- Holds a panel socket upright inside a motor's connection box, so that a fitter can push the harness plug in from the side.
- Datum: the flat floor, and the line through two M4 threads in it, 14 mm apart.
- Socket: body 21 mm wide and 31 mm high, with its centre 27.5 mm above the floor. It snaps into a panel 2 mm thick. Its collar, 24 x 34 mm, rests on the panel's front, 8.5 mm behind the line of the screws, and reaches 16 mm forward over them.
- M4 cap screws with 9 mm washers.
- The lid is 62 mm above the floor.
- Plugging pushes with up to 60 N. The air in the box is hot and may be damp.
- Two to a motor, 12,000 a year.

The socket's catches set the sheet at 2 mm. An angle with one bend does the rest: S355 strip, pierced, blanked, bent and zinc plated against the damp.

The window is 21.2 x 31.2 mm, 0.1 mm clear on each side of the socket. With a width of 29 mm, a leg of 3.9 mm remains on each side of it, and those legs are the weak spot. A push of 60 N acts 15.6 mm above their foot, so the stress is 60 x 15.6 x 6 / (7.8 x 2²) = 180 MPa, about half of the yield strength. Mild sheet would leave less in hand.

The foot points forward under the socket, where the screws are. Washer and head end 6.8 mm above the floor and the collar starts at 10.5 mm, so they clear. The bracket has to be screwed down before the socket is snapped in.

The bend has an inner radius of 2 mm, equal to the sheet. The top is at 47.5 mm, well below the lid.

The part in build123d (millimetres):

```python
"""Socket bracket. Its foot lies on z = 0 and points to -X; the web's outer face is x = 0."""

from build123d import *

SHIELD_BACK = 204.5
SOCKET_Z = 232
SOCKET_W = 21
SOCKET_H = 31
BRACKET_T, BRACKET_W, BRACKET_FOOT, BRACKET_TOP = 2, 29, 17, 252
BRACKET_SCREW = (-10.5, 7)
UP = (Align.CENTER, Align.CENTER, Align.MIN)
CLEAR = {3: 3.4, 4: 4.5, 5: 5.5, 8: 9}
BRACKET_H = BRACKET_TOP - SHIELD_BACK
BRACKET_WINDOW = (SOCKET_W + 0.2, SOCKET_H + 0.2)

with BuildPart() as bracket:
    with BuildSketch(Plane.XZ) as side:
        Polygon((-BRACKET_FOOT, 0), (0, 0), (0, BRACKET_H), (-BRACKET_T, BRACKET_H), (-BRACKET_T, BRACKET_T), (-BRACKET_FOOT, BRACKET_T), align=None)
        fillet(side.vertices().sort_by_distance((0, 0))[0], 2 * BRACKET_T)
        fillet(side.vertices().sort_by_distance((-BRACKET_T, BRACKET_T))[0], BRACKET_T)
    extrude(amount=BRACKET_W / 2, both=True)
    fillet(bracket.edges().filter_by(Axis.X).group_by(Axis.Z)[-1] + bracket.edges().filter_by(Axis.Z).group_by(Axis.X)[0], 2)
    with Locations(*[(BRACKET_SCREW[0], way * BRACKET_SCREW[1]) for way in (1, -1)]):
        Cylinder(CLEAR[4] / 2, BRACKET_T, align=UP, mode=Mode.SUBTRACT)
    with BuildSketch(Plane.YZ):
        with Locations((0, SOCKET_Z - SHIELD_BACK)):
            RectangleRounded(*BRACKET_WINDOW, 0.8)
    extrude(amount=-BRACKET_T, mode=Mode.SUBTRACT)

result = bracket.part
```
